An isolator switch has a brass block that joins the neutral cores of two cables. With the box open the neutral may be live, so we need a guard that keeps fingers off it while both wire screws stay usable.

Measure from the middle of the block's underside. The block is 30 x 8 x 11 mm high. Wires of up to 6 mm² enter 5 mm bores in both ends, 4.2 mm up. Two M4 screws stand 10 mm either side of the middle. Their heads are 8 mm across, with tops at 17.3 mm when their tips are at mid-bore, and they must rise 2.5 mm to clear the bores. A 3.5 mm screw with a 6.6 mm head goes down through the block's centre into the box.

The switch stands 6.2 mm from the block's centre line on one side, the box wall 6.0 mm on the other. Expect -25 to +40 °C. We need 50,000 a year.

The guard has to cover a live block on top and round its sides, yet let a screwdriver and two wires in. It is a cap moulded in flame-retardant polyamide, blue to mark the neutral, with 1.3 mm walls. At 11.2 mm wide it fits the gap between switch and box wall.

Two 7.2 mm holes in the roof admit a driver and should stop a finger, which is to be tested with the screws backed out. They are also smaller than the 8 mm screw heads, so a loosened screw can't fall out. The roof's inside is 20.2 mm up, 0.4 mm above a head raised to 19.8 mm.

In the middle a well runs down to a 1.3 mm floor that rests on the block. The block's own screw clamps it there, so no extra fixing is needed.

The cap is 39 mm long and reaches 4.5 mm past each end of the block, which sets the live ends back from the wire mouths. The mouths are 5.4 mm wide at the rim and open downward, so the mould's core forms them without a slide.

The model, in CadQuery:

```python
"""Neutral shroud."""

import cadquery as cq

DRAFT = 0.5
SHUT_OFF = 3
PLAY = 0.2
FIX_HOLE = 4
ACCESS_D = 7.2
LINK_H = 11
LINK_BORE = 5
LINK_BORE_Z = 4.2
LINK_SCREW_X = 10
SHROUD_L = 39
SHROUD_W = 11.2
SHROUD_H = 21.5
SHROUD_T = 1.3


def drafted(z0, z1, size, taper=DRAFT):
    """Extrudes a rounded rectangle (l, w, r) from z0 to z1, narrowing on its way."""
    length, width, radius = size
    profile = cq.Sketch().rect(length, width).vertices().fillet(radius)
    return cq.Workplane("XY", origin=(0, 0, z0)).placeSketch(profile).extrude(z1 - z0, taper=taper)


def bore(z0, z1, size, at=((0, 0),)):
    """A hole with no draft."""
    return cq.Workplane("XY", origin=(0, 0, z0)).pushPoints(at).circle(size / 2).extrude(z1 - z0)


def shroud_mouths():
    """The wires' way through both ends of the shroud, open downward."""
    return drafted(PLAY, LINK_BORE_Z + LINK_BORE / 2, (SHROUD_L + 6, LINK_BORE + 0.4, 1), taper=SHUT_OFF)


room_l, room_w = SHROUD_L - 2 * SHROUD_T, SHROUD_W - 2 * SHROUD_T
well = ACCESS_D / 2 + SHROUD_T + PLAY
end_room = drafted(PLAY, SHROUD_H - SHROUD_T, (room_l / 2 - well, room_w, 0.5))
end_room_x = (room_l / 2 + well) / 2
screw_well = (
    cq.Workplane("YX", origin=(0, 0, SHROUD_H))
    .circle((ACCESS_D + PLAY) / 2)
    .extrude(SHROUD_H - LINK_H - SHROUD_T, taper=DRAFT)
)

shroud = (
    drafted(PLAY, SHROUD_H, (SHROUD_L, SHROUD_W, 1.8))
    .cut(drafted(PLAY, LINK_H, (room_l, room_w, 0.5)))
    .cut(end_room.translate((-end_room_x, 0, 0)))
    .cut(end_room.translate((end_room_x, 0, 0)))
    .cut(screw_well)
    .cut(bore(LINK_H, SHROUD_H, FIX_HOLE))
    .cut(bore(SHROUD_H - SHROUD_T, SHROUD_H, ACCESS_D, [(-LINK_SCREW_X, 0), (LINK_SCREW_X, 0)]))
    .cut(shroud_mouths())
)

result = shroud
```
